This spring keeps the safety latch of a suspension hook shut, so that the hook can't slip out of its eye. It sits round the latch's 3 mm pivot rivet in a slot 7.9 mm wide. With the latch shut, the slot's floor lies 5 mm from the pivot axis on one side, and the latch's inner face lies parallel to it 5.6 mm away on the other. The latch opens 48° inward, toward the floor, and needs at least 40 N mm to hold it shut. It is opened by hand a few times a month, in oil mist and dust. Quantity: 8,000 a year.

Two parallel faces either side of a pivot suit a torsion spring with a leg on each. It is coiled from 1 mm stainless 301 wire, which needs no coating in the open slot.

About 5.4 turns of 6.2 mm mean diameter take up 7 mm of the 7.9 mm slot, with a slight gap between turns so that they don't rub. The inside is 5.2 mm and stays clear of the 3 mm rivet as the coil tightens.

Counting the legs, the rate is 190,000 × 1⁴ / (10.8 × 6.2 × 5.7) = 500 N mm a turn. A preload of 40° gives 55 N mm with the latch shut. Fully open, at 88°, it gives 122 N mm and about 1,240 MPa nominal, which hard-drawn 301 stands for this rare use. The leg on the latch is 10.7 mm long and the one on the slot floor 5.8 mm.

The part in build123d (millimetres):

```python
"""Latch spring, drawn as fitted with the latch shut, its legs 26° apart. It must be coiled with them 66° apart when free, for the 40° of preload."""

from math import cos, radians, sin
from build123d import *

PIVOT = 9, 27
SLOT_FLOOR = 4
LATCH_T = 0.91
LATCH_BACK = 6.5
LATCH_WIRE = 1
LATCH_COIL_R = 3.1
LATCH_PITCH = 1.1
LATCH_SPLAY = (15, 11)
LATCH_WRAP = 5.5 * 360 - sum(LATCH_SPLAY)
LATCH_LEGS = [(reach - LATCH_WIRE / 2 - LATCH_COIL_R * cos(radians(a))) / sin(radians(a))
              for reach, a in zip((PIVOT[0] - SLOT_FLOOR, LATCH_BACK - LATCH_T), LATCH_SPLAY)]


def polar(r, angle):
    return r * cos(radians(angle)), r * sin(radians(angle))


def latch_wire():
    """The middle line of the latch spring."""
    with BuildLine() as line:
        height = LATCH_PITCH * LATCH_WRAP / 360
        coil = Helix(LATCH_PITCH, height, LATCH_COIL_R, center=(0, 0, -height / 2))
        Line(coil @ 0 - (0, LATCH_LEGS[0]), coil @ 0)
        Line(coil @ 1, coil @ 1 + polar(LATCH_LEGS[1], LATCH_WRAP + 90))
    return line.wire()


path = latch_wire()
with BuildPart() as spring:
    with BuildSketch(Plane(path @ 0, z_dir=path % 0)):
        Circle(LATCH_WIRE / 2)
    sweep(path=path, transition=Transition.TRANSFORMED)

result = spring.part
```
